A plate heat exchanger of 24 kg stands on a shelf against a steel side wall in an air conditioner, and two of these, one above the other, keep it there in transport, when it may pull away from the wall with its own weight; that is 600 a year. Measured from the wall and from the exchanger's front face, the exchanger fills 155 mm out from the wall and 136 mm back; a flange of the wall lies level with its front face and takes a 4.8 mm screw 23 mm out, and an M6 stud stands out of the wall 156 mm back. Each one goes on from the exchanger's free side after it is in place, in dry air, and must not cut into its soft insulating jacket.

It goes on from the free side, so the strap is a U that slides over the exchanger, with a different end at each fixing. The front leg lies on the flange and has a 5.3 mm hole. The rear leg runs to the wall and turns back along it in a 32 mm tab, with a 6.6 mm hole for the stud.

I use 1.5 mm galvanised steel, 40 mm wide to spread the grip on the jacket. The pull of 235 N shares out to about 59 N a leg. At the tab's bend, 59 N × 19 mm over 15 mm³ is about 75 N/mm². The free side is the worst place: the soft jacket spreads 118 N over its 136 mm, and if its corners gave like hinges, 118 N × 136 mm / 8 over 15 mm³ would be about 134 N/mm². Such steel yields at about 200 N/mm² or more, so it holds.

It is laser-cut and folded three times, with a gooseneck punch so that the legs already bent clear the tool. Sharp laser-cut edges would cut into the jacket, so those that touch it are deburred and rounded to about 0.3 mm before folding. The tip of the front leg is one of them, as it slides over the jacket when the strap goes on. The free side has no hole: no fixing needs one there, and a screw in it would run into the exchanger.

The model, in FreeCAD:

```python
"""Condenser strap.

x = 0 is the free side of the exchanger (the condenser), and the wall's face is at x = -155.
y runs back from the exchanger's front face, and z up from the middle of the strap's width.
"""

import FreeCAD as App
import Part
from FreeCAD import Vector

T, THIN = 2, 1.5  # sheet gauges; the inside bend radius is one thickness
CLEAR = 5.3
M6_HOLE = 6.6
CHEEK_X = 875
INSIDE = CHEEK_X - T
COND_X = -718
COND_D = 136
STRAP_W = 40
EDGE = 0.3  # rounding of the edges that touch the jacket

wall = -INSIDE - COND_X + THIN / 2
left, right = wall - THIN / 2, wall + THIN / 2
back = COND_D + THIN
end = back + 32 - THIN / 2

outer_bends = [(THIN, -THIN), (THIN, back), (left, COND_D)]
inner_bends = [(0, 0), (0, COND_D), (right, back)]


def bends(shape, corners):
    """The upright edges at these corners."""
    points = [Vector(x, y, 0) for x, y in corners]
    return [e for e in shape.Edges
            if any(e.CenterOfMass.distanceToPoint(p) < 0.001 for p in points)]


outline = [
    (wall + 10, -THIN), (THIN, -THIN), (THIN, back), (right, back), (right, end),
    (left, end), (left, COND_D), (0, COND_D), (0, 0), (wall + 10, 0),
]
points = [Vector(x, y, -STRAP_W / 2) for x, y in outline]
strap = Part.Face(Part.makePolygon(points + points[:1])).extrude(Vector(0, 0, STRAP_W))
strap = strap.makeFillet(2 * THIN, bends(strap, outer_bends))
strap = strap.makeFillet(THIN, bends(strap, inner_bends))

# the edges along both sides of the strip, and the front leg's tip, which slides over the jacket
tip = bends(strap, [(wall + 10, 0)])
jacket_edges = [e for e in strap.Edges if abs(e.CenterOfMass.z) > STRAP_W / 2 - 0.001] + tip
strap = strap.makeFillet(EDGE, jacket_edges)

# screw hole in the front foot, stud hole in the rear foot
foot_hole = Part.makeCylinder(
    CLEAR / 2, 14, Vector(25 - CHEEK_X - COND_X, -7, 0), Vector(0, 1, 0))
stud_hole = Part.makeCylinder(
    M6_HOLE / 2, 14, Vector(-CHEEK_X - COND_X - 7, COND_D + 20, 0), Vector(1, 0, 0))

result = strap.cut(foot_hole).cut(stud_hole)
Part.show(result)
```
